A pulley's spring pushes with up to 1,010 N against a circlip near the end of a 39.96 mm post, and a seat must pass that force on. Depths count down from the post's end, above which nothing should stand: the circlip's underside is at 4.75 mm and its lugs reach 47.1 mm across, the spring's end is at 2 mm, 65 mm outside and 54 mm inside, and must be kept central. At full shift a sliding sleeve, 50 mm across, rises to 11 mm and a 69.5 mm cup to 15 mm; the case is dry and dusty, and the yearly need is 20,000.

The spring's end lies higher than the circlip, so the seat has a sunken centre. It drops 4.75 mm into a well 49 mm across, which takes the circlip with its lugs, while the crown stays level with the post's end.

The force crosses from the coils to the circlip, about 8 mm inward. A flat 2 mm ring would see about 180 MPa, close to the yield of soft sheet. The sunken centre and a turned-down rim add depth; I estimate about 110 MPa, to be tested.

The spring sits in the channel between them. The rim is 66 mm inside, 0.5 mm clear of the coil on each side, and 9.5 mm deep. The centre's underside, at 6.75 mm, stays 4 mm clear of the sleeve.

It is drawn from DC01 in stages, pierced after the centre is sunk, trimmed and zinc plated.

The model, in CadQuery:

```python
"""Upper seat."""

import math
import cadquery as cq

SLIP = 0.3  # play of sheet-metal rings on what centres them
POST_D = 40
CAP_D, CAP_H, CAP_T, CAP_R = 70, 9.5, 2, 1.6
CAP_SINK, CAP_WELL_D, CAP_WELL_R, CAP_FLARE = 4.75, 49, 1.2, 8


def turned(outline):
    """Revolves an outline about z; a third number rounds its corner."""
    points = [p[:2] for p in outline]
    section = cq.Sketch().polygon(points + points[:1])
    for r, z, size in (p for p in outline if len(p) == 3):
        section = section.vertices(cq.selectors.NearestToPointSelector((r, z, 0))).fillet(size).reset()
    return cq.Workplane("XZ").placeSketch(section).revolve(360, (0, 0, 0), (0, 1, 0))


def lean(height, angle):
    return height * math.tan(math.radians(angle))


hole, well, outer, t = (POST_D + SLIP) / 2, CAP_WELL_D / 2, CAP_D / 2, CAP_T
brim, mitre = well + lean(CAP_SINK, CAP_FLARE), lean(t, 45 - CAP_FLARE / 2)
seat = turned([
    (hole, -CAP_SINK),
    (well, -CAP_SINK, CAP_WELL_R),
    (brim, 0, CAP_R + t),
    (outer, 0, CAP_R + t),
    (outer, -CAP_H),
    (outer - t, -CAP_H),
    (outer - t, -t, CAP_R),
    (brim + mitre, -t, CAP_R),
    (well + mitre, -CAP_SINK - t, CAP_WELL_R + t),
    (hole, -CAP_SINK - t),
])

result = seat
```
